Base of a warehouse robot's welded chassis; 1,000 a year. Datum: robot's centre, (x left; y aft), mm. Top face 30 above the floor, at least 20 clear below.

- Webs with 24-long tabs. Lengthwise, 6 thick: (±116; −240, 0, 200), (±295; 350); 12 thick: (±281, ±335; −235). Crosswise, 6 thick: (±60; −100, 151), (±160, ±245; −274, −204).
- Screws from above. M6: (±308; −325, 115). M5: (±90; ±464), (±158, ±258; 93), (±400; ±113), (±336, ±376; ±124). M4: (±66; 0), (−184; 125, 181), (−357, −313; 144, 256), (−197, −133; 238), (312, 372; 175, 255). M3: (134, 286; 151, 249).
- Castors at (±204; −380, 350) sweep radius 74; the front ones tilt 3° each way with the drive wheels' carriers, and then reach 78.
- Wheels 200 x 50, x ±350, leave sideways; carriers reach x ±293, their screw heads ±287; all move ±12 vertically.
- Central camera, 48 across, looks down.
- Rim above: radius 526, sides ±414.

The piece has to place 24 web tabs and 42 screws on one flat face, so a single laser-cut sheet of mild steel suits it. It welds readily to the webs.

The slots are 0.4 larger than the tabs each way. The webs then locate themselves before welding. At 5 mm thick the plate gives an M6 screw five turns of thread and an M5 six, so no nuts are needed underneath, and 25 mm stays clear above the floor.

The castor openings have a radius of 80, 6 more than the wheels sweep when level, and 2 more than the front ones reach when tilted. Each drive wheel gets an opening 188 long, open to the side. With the wheel 12 low, its chord at the plate's top is 163, which leaves 12 at each end. The opening's inner edge at x 286 stays 7 clear of the carrier and 1 clear of its screw heads.

A 72 mm hole serves the camera. The outline, radius 529 and 415 to each side, reaches just past the rim.

CAD program (FreeCAD, mm):

```python
"""Floor plate."""

import FreeCAD as App
import Part
from FreeCAD import Vector

SIDES = (1, -1)  # left, right
SIDE_X, SIDE_R = 413, 4400  # the outermost M5 screws stand 13 inside this half width; radius of the sides in plan
NOSE_BRACKET_Y = 448
FLOOR_Z, FLOOR_T, FLOOR_R, FLOOR_X = 25, 5, 529, 415
DECK = FLOOR_Z + FLOOR_T
SILL_L = 250


def grid(x, y, z, about=(0, 0)):
    """The corners of a rectangle of these half sizes; two points if one of them is 0."""
    return [(about[0] + u, about[1] + v, z) for u in sorted({x, -x}) for v in sorted({y, -y})]


def column(x, y, r):
    """A round cutter through the whole plate."""
    return Part.makeCylinder(r, FLOOR_T + 2, Vector(x, y, FLOOR_Z - 1))


def block(x, y, length, width):
    """A rectangular cutter through the whole plate, centred on x, y."""
    return Part.makeBox(length, width, FLOOR_T + 2, Vector(x - length / 2, y - width / 2, FLOOR_Z - 1))


def upright(shape):
    """The straight edges along Z."""
    return [e for e in shape.Edges if isinstance(e.Curve, Part.Line) and e.BoundBox.ZLength > FLOOR_T / 2]


def tapped(points, size):
    """Tapped through holes, at their major diameter."""
    return [column(x, y, size / 2) for x, y, z in points]


SILL_SCREWS = grid(0, SILL_L / 2 - 12, DECK, (SIDE_X - 13, 0))
ROCKER_X = 300
ROCKER_T = 16
PIVOT_Y = -235
CHEEK_T, CHEEK_GAP, PIVOT_RIB_Y = 12, 42, PIVOT_Y + 28
PIVOT_X = ROCKER_X + ROCKER_T / 2
BUFFER_Y = (-325, 115)
CASTOR_X, FRONT_CASTOR_Y, REAR_CASTOR_Y = 204, -380, 350
CASTOR_ROOM = 80
WEB_T = 6
SPINE_X = 116
BULKHEAD_Y, CROSS_RIB_Y, LEG_X = PIVOT_Y - 36, (-97, 154), 292
TAB_L = 24
TAB_PLAY = 0.4
SPINE_TABS, CROSS_RIB_TABS, SIDE_RIB_TABS = (-240, 0, 200), (-60, 60), (160, 245)
CHEEK_X = [PIVOT_X - side * (CHEEK_GAP + CHEEK_T) / 2 for side in SIDES]
ARCH_X = 356
ARCH_HALF = 112
ARCH_SCREWS = grid(ARCH_HALF + 12, 20, DECK)
DRIVE_X = 208
DRIVE_FOOT_Y = 93
NOSE_FOOT_SCREWS = grid(90, 0, DECK, (0, -NOSE_BRACKET_Y - 16))
DRIVE_FOOT_SCREWS = grid(50, 0, DECK, (0, DRIVE_FOOT_Y))
CAMERA_FOOT_SCREWS = grid(66, 0, DECK)
SENSOR_BRACKET_Y = 153
SENSOR_FOOT_SCREWS = grid(0, 28, DECK, (-184, SENSOR_BRACKET_Y))
POWER_BOARD_AT = (210, 200, DECK + 10)
POWER_BOARD_HOLES = grid(76, 49, 0)
CONTACTOR_AT, CONTACTOR_EARS = [(342, 175, DECK), (342, 255, DECK)], grid(30, 0, 0)
CONVERTER_AT, CONVERTER_EARS = (-335, 200, DECK), grid(22, 56, 0)
SPEAKER_AT, SPEAKER_EARS = (-165, 238, DECK), grid(32, 0, 0)


def moved(points, by):
    return [tuple(Vector(*p) + Vector(*by)) for p in points]


def both_ends(points):
    return [(side * x, side * y, z) for side in SIDES for x, y, z in points]


BUFFER_AT = [(side * PIVOT_X, y, DECK) for side in SIDES for y in BUFFER_Y]
FLOOR_PLATE_HOLES = [
    *tapped(BUFFER_AT, 6),
    *tapped(both_ends(NOSE_FOOT_SCREWS) + [p for side in SIDES for p in moved(DRIVE_FOOT_SCREWS, (side * DRIVE_X, 0, 0))], 5),
    *tapped(both_ends(SILL_SCREWS + [(ARCH_X + y, x, z) for x, y, z in ARCH_SCREWS]), 5),
    *tapped(CAMERA_FOOT_SCREWS + SENSOR_FOOT_SCREWS + moved(CONVERTER_EARS, CONVERTER_AT) + moved(SPEAKER_EARS, SPEAKER_AT) + [p for at in CONTACTOR_AT for p in moved(CONTACTOR_EARS, at)], 4),
    *tapped(moved(POWER_BOARD_HOLES, (*POWER_BOARD_AT[:2], DECK)), 3)]

plate = Part.makeCylinder(FLOOR_R, FLOOR_T, Vector(0, 0, FLOOR_Z))
for side in SIDES:
    x = side * (FLOOR_X - SIDE_R)
    # a quarter turn keeps the cylinder's seam off the plate
    plate = plate.common(column(x, 0, SIDE_R).rotated(Vector(x, 0, 0), Vector(0, 0, 1), 90))
plate = plate.makeFillet(8, upright(plate))

cutters = []
for x, y, z in grid(FLOOR_X, 0, 0):  # the drive wheels come off sideways
    opening = block(x, y, 2 * (FLOOR_X - ROCKER_X + 14), 188)
    cutters.append(opening.makeFillet(20, upright(opening)))
cutters += [column(side * CASTOR_X, y, CASTOR_ROOM) for side in SIDES for y in (FRONT_CASTOR_Y, REAR_CASTOR_Y)]
along = [(SPINE_X, y, WEB_T) for y in SPINE_TABS] + [(x, PIVOT_Y, CHEEK_T) for x in CHEEK_X] + [(LEG_X + WEB_T / 2, REAR_CASTOR_Y, WEB_T)]
across = [(CROSS_RIB_TABS[1], y - WEB_T / 2, WEB_T) for y in CROSS_RIB_Y] + [(x, y, WEB_T) for x in SIDE_RIB_TABS for y in (BULKHEAD_Y - WEB_T / 2, PIVOT_RIB_Y + WEB_T / 2)]
for side in SIDES:
    cutters += [block(side * x, y, thick + TAB_PLAY, TAB_L + TAB_PLAY) for x, y, thick in along]
    cutters += [block(side * x, y, TAB_L + TAB_PLAY, thick + TAB_PLAY) for x, y, thick in across]
cutters.append(column(0, 0, 36))  # floor camera

result = plate.cut(cutters + FLOOR_PLATE_HOLES)
Part.show(result)
```
